The bed of a pen plotter holds the page 37 mm above the desk under a 100 N hand, with a 10 mm scale of 200 x 300 mm from (-59, -180); datum is the middle of its top, and 2,000 are needed a year. It fits 374 mm between two 300 mm rails (axes 10.5 mm down, three M3 at x = 0 and ±120, 3 mm dowels at ±105), on 12 mm feet at (±138, ±162), with a controller cover below on M3 posts at (-59, 126) and (-75, -126) and tapping screws at (-138, ±126). A paper clip takes 3 mm rivets at (-1.5, 171) and (83.5, 171), 14 mm plugs pass at (-131.5, 171), controller pins need room from x = -142 at y = 76 to 100, and the left side has, 12.5 mm down, a switch (opening 13.7 x 8.5, y = -16), barrel plug (y = 24) and USB plug (12 x 9.5, y = 88), and a cable clip 16 mm down at y = 140.

One sheet can be table, housing and rail mount. I take 2 mm 5052-H32, which bends well at a 2 mm inside radius and keeps the bed near 0.8 kg. It is laser cut and bent six times: two side walls 25 mm deep, each with a 23 mm lip for feet and cover, and two 21 mm end flanges for the rails. Walls and flanges stop short of the corners, so nothing needs welding.

A hand of 100 N on a 40 mm patch gives about 43 MPa; the sheet dips some 2.4 mm and returns.

Each flange has three 5 mm holes for M3 rivet nuts. One dowel gets a 3.2 mm round hole and the other a slot 2 mm longer, so errors in dowel spacing don't bind. The left lip is notched 15.5 mm deep for the controller's pins. The scale is engraved in 0.16 mm hairlines, too narrow for a 0.5 mm pen ball to drop into.

CAD program (FreeCAD, mm):

```python
"""Bed. The origin is the middle of the writing face."""

import math

import FreeCAD as App
import Part
from FreeCAD import Vector

BED_W, BED_L, BED_T, BED_R = 300, 374, 2, 2
BED_Z = 37  # top of the bed above the desk
SIDE_L, SIDE_DEPTH, SIDE_LIP = 350, 25, 23  # side walls and the lips that carry the feet
LIP_NOTCH = (15.5, 26)  # depth and length of the room in the left lip under the processor module's pins
END_W, END_DEPTH = 290, 21  # end flanges that carry the rails
CORNER_R = 2  # on the free corners of lips and flanges, and in the notch
GRID_X, GRID_Y, GRID_PITCH, GRID_COLUMNS, GRID_ROWS, GRID_TICK = -59, -180, 10, 20, 30, 2  # the scale that the page is set by; its rows end in a tick on the left
GRID_LINE, GRID_DEPTH = 0.16, 0.3
GROMMET_AT = (-131.5, 171)
GROMMET_HOLE = 15
FOOT_X, FOOT_Y = 138, 162
PORT_Z = 24.5  # height of the openings in the left wall
JACK_Y, JACK_HOLE = 24, 8.5  # for a barrel plug 12 long
USB_Y, USB_HOLE = 88, (13, 10.5)  # lets the body of a USB mini B plug in, up to 12 x 9.5
ROCKER_Y = -16
ROCKER_HOLE = (13.7, 8.5)
CLEAR = {3: 3.4, 4: 4.5, 5: 5.5}
TAPPING_HOLE = 2.7
RIVET_NUT_HOLE = 5
HEAVY_STANDOFF_D = 5.4
PROFILE = 20
RAIL_DROP = 0.5
RAIL_Z = BED_Z - RAIL_DROP - PROFILE / 2
RAIL_SCREWS = (-120, 0, 120)
RAIL_PINS = (-105, 105)
PIN_HOLE = 3.2
PIN_SLOT = 2
CLIP_X = 41
CLIP_Y = 180
RIVET_PITCH = 85
RIVET_SET = 9
RIVET_HOLE = 3.1
RIVETS = [(CLIP_X + side * RIVET_PITCH / 2, CLIP_Y - RIVET_SET) for side in (-1, 1)]
COVER_POSTS = [(-59, 126), (-75, -126)]  # flush standoffs in the bed
COVER_SCREWS = [(-FOOT_X, y) for y in (-126, 126)]
WALL_TIE = (140, 21)


def rounded(corners):
    """The face inside right-angled corners, each given as a point and its radius."""
    edges = []
    start = None
    for i, (p, r) in enumerate(corners):
        a = (corners[i - 1][0] - p).normalize()
        b = (corners[(i + 1) % len(corners)][0] - p).normalize()
        if start is None:
            first = p + a * r
        else:
            edges.append(Part.makeLine(start, p + a * r))
        if r:
            middle = p + (a + b) * (r * (1 - math.sqrt(0.5)))
            edges.append(Part.Arc(p + a * r, middle, p + b * r).toShape())
        start = p + b * r
    edges.append(Part.makeLine(start, first))
    return Part.Face(Part.Wire(edges))


def folded(across, outer, inner, thickness, radius):
    """The symmetric section of a bent sheet, from the corners of its right half, free end first."""
    def half(corners, side, r):
        return [(across * (side * x) + Vector(0, 0, z), r if i else 0) for i, (x, z) in enumerate(corners)]

    r = radius + thickness
    return rounded(half(outer, 1, r) + half(outer, -1, r)[::-1] + half(inner, -1, radius) + half(inner, 1, radius)[::-1])


FEET = [(x, y) for x in (-FOOT_X, FOOT_X) for y in (-FOOT_Y, FOOT_Y)]

side, end, lip = BED_W / 2, BED_L / 2, BED_T / 2 - SIDE_DEPTH
width, length = BED_W - 2 * (BED_R + BED_T), BED_L - 2 * (BED_R + BED_T)
plate = Part.makeBox(width, length, BED_T, Vector(-width / 2, -length / 2, -BED_T))
sides = folded(
    Vector(1, 0, 0),
    [(side - SIDE_LIP, -SIDE_DEPTH), (side, -SIDE_DEPTH), (side, 0)],
    [(side - SIDE_LIP, BED_T - SIDE_DEPTH), (side - BED_T, BED_T - SIDE_DEPTH), (side - BED_T, -BED_T)],
    BED_T, BED_R,
).translated(Vector(0, -SIDE_L / 2, 0)).extrude(Vector(0, SIDE_L, 0))
ends = folded(
    Vector(0, 1, 0),
    [(end, -END_DEPTH), (end, 0)],
    [(end - BED_T, -END_DEPTH), (end - BED_T, -BED_T)],
    BED_T, BED_R,
).translated(Vector(-END_W / 2, 0, 0)).extrude(Vector(END_W, 0, 0))
bed = plate.multiFuse([sides, ends]).removeSplitter()

lip_corners = [e for e in bed.Edges if abs(e.CenterOfMass.z - lip) < 0.1 and abs(e.CenterOfMass.x) < side - SIDE_LIP + 0.1]
bed = bed.makeFillet(CORNER_R, lip_corners)
flange_corners = [
    e for e in bed.Edges
    if abs(e.CenterOfMass.z + END_DEPTH) < 0.1 and abs(e.CenterOfMass.y) > SIDE_L / 2 and abs(e.CenterOfMass.x) > END_W / 2 - 0.1
]
bed = bed.makeFillet(CORNER_R, flange_corners)

holes = []
for places, diameter in (([GROMMET_AT], GROMMET_HOLE), (RIVETS, RIVET_HOLE), (COVER_POSTS, HEAVY_STANDOFF_D)):
    holes += [Part.makeCylinder(diameter / 2, BED_T, Vector(x, y, -BED_T)) for x, y in places]

# in the lips: the screws of feet and cover, and the notch
holes += [Part.makeCylinder(TAPPING_HOLE / 2, BED_T, Vector(x, y, -SIDE_DEPTH)) for x, y in FEET + COVER_SCREWS]
notch = [
    (Vector(SIDE_LIP - side + i * LIP_NOTCH[0], USB_Y + j * LIP_NOTCH[1] / 2, -SIDE_DEPTH), CORNER_R)
    for i, j in ((-1, -1), (1, -1), (1, 1), (-1, 1))
]
holes.append(rounded(notch).extrude(Vector(0, 0, BED_T)))

# rivet nuts and dowels of the rails, through both end flanges
z = RAIL_Z - BED_Z
for x, diameter in [(x, RIVET_NUT_HOLE) for x in RAIL_SCREWS] + [(RAIL_PINS[0], PIN_HOLE)]:
    holes.append(Part.makeCylinder(diameter / 2, BED_L, Vector(x, -end, z), Vector(0, 1, 0)))
r = PIN_HOLE / 2
left, right = RAIL_PINS[1] - PIN_SLOT / 2, RAIL_PINS[1] + PIN_SLOT / 2
slot = Part.Wire([
    Part.makeLine(Vector(left, -end, z - r), Vector(right, -end, z - r)),
    Part.Arc(Vector(right, -end, z - r), Vector(right + r, -end, z), Vector(right, -end, z + r)).toShape(),
    Part.makeLine(Vector(right, -end, z + r), Vector(left, -end, z + r)),
    Part.Arc(Vector(left, -end, z + r), Vector(left - r, -end, z), Vector(left, -end, z - r)).toShape(),
])
holes.append(Part.Face(slot).extrude(Vector(0, BED_L, 0)))

# power, USB, switch and cable clip
z = PORT_Z - BED_Z
holes.append(Part.makeCylinder(JACK_HOLE / 2, BED_T, Vector(-side, JACK_Y, z), Vector(1, 0, 0)))
usb = [
    (Vector(-side, USB_Y + i * USB_HOLE[0] / 2, z + j * USB_HOLE[1] / 2), 1)
    for i, j in ((-1, -1), (1, -1), (1, 1), (-1, 1))
]
holes.append(rounded(usb).extrude(Vector(BED_T, 0, 0)))
holes.append(Part.makeBox(BED_T, *ROCKER_HOLE, Vector(-side, ROCKER_Y - ROCKER_HOLE[0] / 2, z - ROCKER_HOLE[1] / 2)))
holes.append(Part.makeCylinder(CLEAR[3] / 2, BED_T, Vector(-side, WALL_TIE[0], WALL_TIE[1] - BED_Z), Vector(1, 0, 0)))
bed = bed.cut(holes)

# the scale: one outline with the ticks on its left, and the cells left standing
h = GRID_LINE / 2
grid_right = GRID_X + GRID_COLUMNS * GRID_PITCH + h
grid_top = GRID_Y + GRID_ROWS * GRID_PITCH + h
ticks = []
for row in range(GRID_ROWS, -1, -1):
    y = GRID_Y + row * GRID_PITCH
    ticks += [
        Vector(GRID_X - h, y + h, 0),
        Vector(GRID_X - GRID_TICK - h, y + h, 0),
        Vector(GRID_X - GRID_TICK - h, y - h, 0),
        Vector(GRID_X - h, y - h, 0),
    ]
outline = [Vector(grid_right, GRID_Y - h, 0), Vector(grid_right, grid_top, 0)] + ticks[1:-1]
wires = [Part.makePolygon(outline + outline[:1])]
for column in range(GRID_COLUMNS):
    for row in range(GRID_ROWS):
        x1, y1 = GRID_X + column * GRID_PITCH + h, GRID_Y + row * GRID_PITCH + h
        x2, y2 = x1 + GRID_PITCH - GRID_LINE, y1 + GRID_PITCH - GRID_LINE
        wires.append(Part.makePolygon([Vector(x1, y1, 0), Vector(x2, y1, 0), Vector(x2, y2, 0), Vector(x1, y2, 0), Vector(x1, y1, 0)]))
grid = Part.makeFace(wires, "Part::FaceMakerBullseye").extrude(Vector(0, 0, -GRID_DEPTH))

result = bed.cut(grid)
Part.show(result)
```
